This is the base of a wheeled liquid chiller. Datum: x back from the cabinet's front edge, y left from the centre line, z up from the floor.

Below, at z 78: four castors centred on x 50/677, y ±200, each with M6 on 54 (along x) × 24.

Around it: end panels' inner faces at x 1.5/722.5; corner posts' inner faces at y ±239.3, with 4 mm rivets at x 20/52/673/705, z 97.

On top, as (x, y):
- Coil, M4: 115/163, ±202, feet at z 86
- Fan plate, M5: 231, ±162
- Compressor bed, M5: 367/553, ±220
- Drier bracket, M5: 678, 82/108
- Receiver, M8: 674, 5
- Valve, M4: 612, −45/−25
- Pipe posts, M4: (320, 206), (270, 208), (630, 150)
- Spares, M5: (290, −153), (275, −88)

The unit weighs 129 kg filled; the compressor is 31 kg of that. Indoors, sometimes damp. 1,500 a year.

Everything here is a hole pattern in one flat floor, so I make it from one sheet: 2 mm galvanised steel, laser-cut and folded. The zinc copes with the damp.

The underside lies on the castors at z 78. The pan is 721 long and 478.6 wide, which just fills the space between the panels and posts. The long sides turn up by 32, so the rivets at z 97 have 13 of sheet above them. The ends turn up by 18. All four flanges stop short of the corners, which leaves reliefs and needs no corner weld.

The compressor is the heaviest load between the castors. Half its 304 N on one side flange, at x 460, gives 152 × 410 × 217 / 627 = 22 N m. The flange alone, 32 × 2, then sees about 63 MPa.

The castor holes are 8.7, for press-in M6 nuts. The M5 holes take pressed studs, so the coil's neighbours are bolted down from above.

The model, in build123d:

```python
"""Floor pan."""

import math
from build123d import *

UP, DOWN, FORE, AFT, LEFT, RIGHT = (0, 0, 1), (0, 0, -1), (-1, 0, 0), (1, 0, 0), (0, 1, 0), (0, -1, 0)
CUT = Mode.SUBTRACT
LENGTH = 724
HALF = 242
COVER_T, PANEL_T, PAN_T = 1.2, 1.5, 2
POST = HALF - COVER_T
RAIL = POST - PANEL_T
REAR_IN = LENGTH - PANEL_T
FLOOR = 80
PAN_RIM = 110
PAN_UNDER = FLOOR - PAN_T
RIVET_HOLE = 4.1
CLINCH_HOLE = {3: 4.2, 4: 5.4, 6: 8.7}
FRAME_RIVETS = [(x, z) for x in (20, 52) for z in (97, 474)]
PANEL_RIVETS = [(x, 500) for x in (20, 52, 106)]
LOWER_RIVETS = [(x, z) for x in (673, 705) for z in (97, 474)]
UPPER_RIVETS = [(x, 500) for x in (673, 705)]
RIVETS = FRAME_RIVETS + PANEL_RIVETS + LOWER_RIVETS + UPPER_RIVETS
CASTOR_Y = 200
FRONT_CASTOR = 50
REAR_CASTOR = 677
CASTOR_HOLES = [(x, y) for x in (-27, 27) for y in (-12, 12)]
CASTOR_BOLTS = [(x + u, s * CASTOR_Y + v) for x in (FRONT_CASTOR, REAR_CASTOR) for s in (-1, 1) for u, v in CASTOR_HOLES]
BEND_D = 7.94
COIL_HALF = 189
TUBE_LAP = 8
SHROUD_T = 1.5
COIL_STANDOFF = (7.1, 8)  # diameter and length
SHROUD_FEET = [(x, 202) for x in (115, 163)]
COIL_SCREWS = [(x, s * y) for x, y in SHROUD_FEET for s in (-1, 1)]
FAN_STUDS = [(231, -162), (231, 162)]
SPARE_STUDS = [(290, -153), (275, -88)]
COMP_X = 460
PLATE_STUDS = [(COMP_X + a * 93, b * 220) for a in (-1, 1) for b in (-1, 1)]
VALVE_X = 612
LOW_RUN = 116
DRIER_Y, SOLENOID_Y = 95, -35
BRACKET_X = 662
BRACKET_STUDS = [(BRACKET_X + 16, DRIER_Y + y) for y in (-13, 13)]
PAN_STUDS = PLATE_STUDS + FAN_STUDS + BRACKET_STUDS + SPARE_STUDS
RECEIVER_X = 674
RECEIVER_Y = 5
RECEIVER_IN = 235
RECEIVER_STUB = 56
TEE_SEAT = 9
DISCHARGE_PITCH = 40
LOOP_Z = (125, 383)
DISCHARGE_Y = 227
LIQUID_Y = 224
HOT_GAS_Y = 190
VALVE_SCREWS = [(VALVE_X, SOLENOID_Y + y) for y in (-10, 10)]
HANGER_ARM = 18


def side(y):
    """Sketches in (x, z); extrudes toward -y."""
    return Plane((0, y, 0), AFT, RIGHT)


def across(x):
    """Sketches in (y, z); extrudes toward +x."""
    return Plane((x, 0, 0), LEFT, AFT)


def level(z):
    return Plane.XY.offset(z)


def put(at, way=UP, x=None):
    """The place of a piece whose z axis points that way."""
    return Location(Plane(at, x or (LEFT if abs(Vector(way).X) > 0.9 else AFT), way))


def rounds(plane, spots, d, depth, mode=Mode.ADD, taper=0):
    """Bosses, or with CUT holes, at the spots of a plane."""
    with BuildSketch(plane) as circles:
        with Locations(*spots):
            Circle(d / 2)
    extrude(circles.sketch, abs(depth), dir=plane.z_dir * math.copysign(1, depth), taper=taper, mode=mode)


def folded(plane, points, t, depth, r=None):
    """Sheet of thickness t that lies left of a line of points, with bends of inside radius r."""
    line = [Vector(p) for p in points]
    ways = [(b - a).normalized() for a, b in zip(line, line[1:])]
    lefts = [Vector(-w.Y, w.X) for w in ways]
    back = [p + (a + b) * (t / (1 + a.dot(b))) for p, a, b in zip(line, [lefts[0], *lefts], [*lefts, lefts[-1]])]
    with BuildSketch(plane) as section:
        Polygon(*line, *back[::-1], align=None)
        for k in range(1, len(line) - 1):
            inner, outer = (back[k], line[k]) if ways[k - 1].cross(ways[k]).Z > 0 else (line[k], back[k])
            fillet(section.vertices().sort_by_distance(inner)[0], r or t)
            fillet(section.vertices().sort_by_distance(outer)[0], (r or t) + t)
    extrude(section.sketch, depth, dir=plane.z_dir)


M5 = (5, 0.8)
SOLENOID_HALF = 32


def in_tee(at, way):
    """Where the tube ends that leaves a tee that way."""
    return tuple(Vector(at) + Vector(way) * TEE_SEAT)


RECEIVER_SEAT = RECEIVER_Y + RECEIVER_STUB - TUBE_LAP
SWITCH_TAP, HIGH_TAP, HOT_GAS_TAP = [((295 - k * DISCHARGE_PITCH, DISCHARGE_Y, LOOP_Z[1]), way) for k, way in enumerate((Vector(0, -1, 1).normalized(), UP, DOWN))]
COIL_OUT = (165, LIQUID_Y, LOW_RUN)
LIQUID_LINE = ([in_tee(COIL_OUT, AFT), (VALVE_X, LIQUID_Y, LOW_RUN), (VALVE_X, LIQUID_Y, RECEIVER_IN), (RECEIVER_X, 150, RECEIVER_IN), (RECEIVER_X, RECEIVER_SEAT, RECEIVER_IN)], BEND_D, 0.8, 16)
HOT_GAS_LINE = ([in_tee(*HOT_GAS_TAP), (*HOT_GAS_TAP[0][:2], 220), (HOT_GAS_TAP[0][0], HOT_GAS_Y, LOW_RUN), (VALVE_X, HOT_GAS_Y, LOW_RUN),
                 (VALVE_X, SOLENOID_Y + SOLENOID_HALF - TUBE_LAP, LOW_RUN)], *LIQUID_LINE[1:])


def hanger(pipe, leg, distance):
    """The place of a clip on one leg of a pipe, with x along the pipe."""
    start, finish = (Vector(p) for p in pipe[0][leg:leg + 2])
    way = (finish - start).normalized()
    return put(start + way * distance, UP, way)


LINE_POST = 32
DISCHARGE_CLIP, DISCHARGE_SEAT = put((178, DISCHARGE_Y, LOOP_Z[1]), LEFT), COIL_HALF + SHROUD_T + LINE_POST - DISCHARGE_Y
LIQUID_CLIP, HOT_GAS_CLIPS, LOW_SEAT = put((320, LIQUID_Y, LOW_RUN), UP, FORE), [hanger(HOT_GAS_LINE, 2, 55), hanger(HOT_GAS_LINE, 3, 40)], FLOOR + LINE_POST - LOW_RUN
LINE_POSTS = [clip * Location((0, HANGER_ARM, seat - LINE_POST))
              for clips, seat in (([DISCHARGE_CLIP], DISCHARGE_SEAT), ([LIQUID_CLIP, *HOT_GAS_CLIPS], LOW_SEAT)) for clip in clips]

x0, x1, relief = PANEL_T, REAR_IN, 2 * PAN_T + 0.5
with BuildPart() as pan:
    folded(across(x0 + relief), [(-RAIL, PAN_RIM), (-RAIL, PAN_UNDER), (RAIL, PAN_UNDER), (RAIL, PAN_RIM)], PAN_T, x1 - x0 - 2 * relief)
    folded(side(RAIL - relief), [(x0, PAN_RIM - 14), (x0, PAN_UNDER), (x1, PAN_UNDER), (x1, PAN_RIM - 14)], PAN_T, 2 * (RAIL - relief))
    rounds(side(HALF), [p for p in RIVETS if p[1] < PAN_RIM], RIVET_HOLE, 2 * HALF, CUT)
    rounds(level(PAN_UNDER), CASTOR_BOLTS, CLINCH_HOLE[6], PAN_T, CUT)
    rounds(level(PAN_UNDER), COIL_SCREWS, COIL_STANDOFF[0], PAN_T, CUT)
    rounds(level(PAN_UNDER), PAN_STUDS, M5[0], PAN_T, CUT)
    rounds(level(PAN_UNDER), [(RECEIVER_X, RECEIVER_Y)], 9, PAN_T, CUT)
    rounds(level(PAN_UNDER), [tuple(foot.position)[:2] for foot in LINE_POSTS[1:]] + VALVE_SCREWS, 4.5, PAN_T, CUT)

result = pan.part
```
